In a robot joint, this ring holds the rear half of the output bearing and leads on to the gear housing. z = 0 is the bearing's mid-plane, and z runs toward the gear.
- Bearing: 70 × 86 × 8 mm, steel. The turning inner ring is 77.8 mm across. The fixed outer ring must stay tight up to 40 K above room temperature.
- A matching ring holds the front half and stops 0.2 mm short of z = 0, so that the screws pinch the bearing.
- Eight M3 screws pass through on a 95 mm circle, the first at 22.5°.
- The housing's rim starts at z = 9.6, with a 100 mm bore and a 105 mm outside. This ring stands on the housing's eight screw bosses, which start at z = 11.
- The gear's cup, 84 mm across, turns from z = 8.2 onward.
- Tilting load: 52 N m.
- 400 a year; the gear runs dry, and moisture must not shift its centre.

At 400 a year a mould pays, and PBT with 30 % glass takes up next to no water, so the gear stays centred. A moulded 86 mm bore wouldn't hold a press fit, so the seat is bored afterwards to 85.92 mm. The plastic grows about 18 µm per metre and kelvin more than steel. Over 40 K that is 0.06 mm, less than the 0.08 mm of interference.

The seat is 4 mm deep. Behind it a 3 mm shoulder with an 82 mm bore carries the outer ring and clears the inner one. At 52 N m its edge load is M / πr² = 9.4 N/mm, or about 5 MPa on the 2 mm step.

The bore then opens to 86 mm, 1 mm clear of the cup. A 1.5 mm spigot, 0.08 mm over the housing's bore, centres the two. Moulding wouldn't hold that fit either, so the spigot is turned afterwards to 100.08 mm, with the ring held by its bored seat to keep both on one axis. The housing is moulded too, so its bore must likewise be finished to 100 mm where the spigot enters, true to the gear's seat. Pockets between the screw bosses keep the walls even.

The model, in build123d:

```python
"""Bearing ring 105. Here z = 0 is the joint's front face, so the bearing's mid-plane lies at z = 9.5."""

import math
from types import SimpleNamespace
from build123d import *

M25, M3, M4, M5, M6, M10 = 2.5, 3, 4, 5, 6, 10
CLEAR = {M25: 2.9, M3: 3.4, M4: 4.5, M5: 5.5, M6: 6.6, M10: 10.5}  # ISO 273
COUNTERBORE = {M3: 6, M4: 9, M6: 12}
PLASTIC_PRESS = 0.08
LEAD_IN = 0.4
BIG = SimpleNamespace(
    r=52.5, length=55, ring=9.5, wall=2.5, screw_r=47.5, screw_l=50, ring_bore=41, ring_face=3,
    bearing=(70, 86, 8), clamp_gap=0.2, front=-7, carrier=47.5, rear=55, recess_r=40,
    cup_r=42, cup_wall=1, diaphragm=2.2, boss=6.2, dowel=(5, 14, 8), balls=3, bell_r=35, collar_r=38.5, peg=2, brake_r=40.5, wave=(3, 0.45, 4),
    stator_r=31, stack=14, slots=24, poles=28, motor_torque=0.85, rated=25, peak=45)
HOUSING_SCREWS, HOUSING_START = 8, 22.5
DRAFT = math.tan(math.radians(0.6))
SPIGOT = 1.5
CORE_WALL = 2
UP = (Align.CENTER, Align.CENTER, Align.MIN)
CUT = Mode.SUBTRACT


def polar(r, angle):
    return r * math.cos(math.radians(angle)), r * math.sin(math.radians(angle))


def circle(r, count, start=0):
    return [polar(r, start + 360 * k / count) for k in range(count)]


def drafted(d, z0, z1, spots=((0, 0),), frame=Location(), mode=CUT):
    """Moulded holes, d across at z0, that widen toward z1."""
    with Locations(*(frame * Pos(x, y, z0) * Rot(0, 180 * (z1 < z0), 0) for x, y in spots)):
        Cone(d / 2, d / 2 + DRAFT * abs(z1 - z0), abs(z1 - z0), align=UP, mode=mode)


def outline(points, plane=Plane.XY):
    """A sketch through the points; a third number rounds that corner."""
    with BuildSketch(plane) as sketch:
        area = sum(a[0] * b[1] - a[1] * b[0] for a, b in zip(points, [*points[1:], points[0]]))
        Polygon(*[p[:2] for p in (points if area > 0 else points[::-1])], align=None)
        for p in points:
            if len(p) > 2:
                fillet(sketch.vertices().sort_by_distance((p[0], p[1], 0))[0], p[2])
    return sketch.sketch


def chamfered(points):
    """A turned section as (radius, z); a third number chamfers that corner."""
    out = []
    for before, p, after in zip([points[-1], *points], points, [*points[1:], points[0]]):
        for q in (before, after) if len(p) > 2 else ():
            share = p[2] / math.dist(p[:2], q[:2])
            out.append((p[0] + (q[0] - p[0]) * share, p[1] + (q[1] - p[1]) * share))
        out += [p] * (len(p) == 2)
    return out


def section(points):
    return outline(chamfered(points), Plane.XZ)


def shifted(spots, by):
    return [(x + by[0], y + by[1]) for x, y in spots]


def housing_screws(j):
    return circle(j.screw_r, HOUSING_SCREWS, HOUSING_START)


def bearing_span(j):
    """The output bearing lies half in this ring and half in the matching one."""
    return j.ring - j.bearing[2] / 2, j.ring + j.bearing[2] / 2


def pilot_r(j):
    """Every pilot is a light press fit in its land of the thin housing, so that bearing, gear and motor share one axis."""
    return j.r - j.wall + PLASTIC_PRESS / 2


def seat_r(j):
    """Of the output bearing; it stays tight 40 K above the room."""
    return (j.bearing[1] - PLASTIC_PRESS) / 2


def mouth_r(j):
    """Of the bearing ring, round the gear's cup."""
    return j.cup_r + 1


def ring_cores(j, z, depth):
    """Drafted pockets between the screw bosses of the ring, from the face at z."""
    ends = []
    for level, draft in ((z, 0), (z + depth, 2 * DRAFT * abs(depth))):
        with BuildSketch(Plane.XY.offset(level)) as pocket:
            Circle(j.r - CORE_WALL - 0.2 - draft)
            Circle(j.bearing[1] / 2 + CORE_WALL + draft, mode=CUT)
            gap = (COUNTERBORE[M3] / 2 + 1.3 + draft) / math.sin(math.pi / HOUSING_SCREWS)
            Polygon((gap, 0), *shifted([polar(j.r, -HOUSING_START), polar(j.r, HOUSING_START)], (gap, 0)), align=None, mode=Mode.INTERSECT)
            fillet(pocket.vertices(), 1.2 - draft)
        ends.append(pocket.sketch)
    core = loft(ends, ruled=True, mode=Mode.PRIVATE)
    with PolarLocations(0, HOUSING_SCREWS):
        add(core, mode=CUT)


j = BIG

seat, shoulder, back = seat_r(j), bearing_span(j)[1], 2 * j.ring
step = shoulder + j.ring_face
with BuildPart() as ring:
    revolve(section([(seat, j.ring, LEAD_IN), (j.r, j.ring, 0.2), (j.r - DRAFT * j.ring, back), (pilot_r(j), back), (pilot_r(j), back + SPIGOT, 0.3),
                     (mouth_r(j) + DRAFT * (back + SPIGOT - step), back + SPIGOT), (mouth_r(j), step), (j.ring_bore + DRAFT * j.ring_face, step), (j.ring_bore, shoulder), (seat, shoulder)]), Axis.Z)
    ring_cores(j, j.ring, j.ring + SPIGOT - j.ring_face - 0.4)
    drafted(CLEAR[M3], back + SPIGOT, j.ring, housing_screws(j))

result = ring.part
```
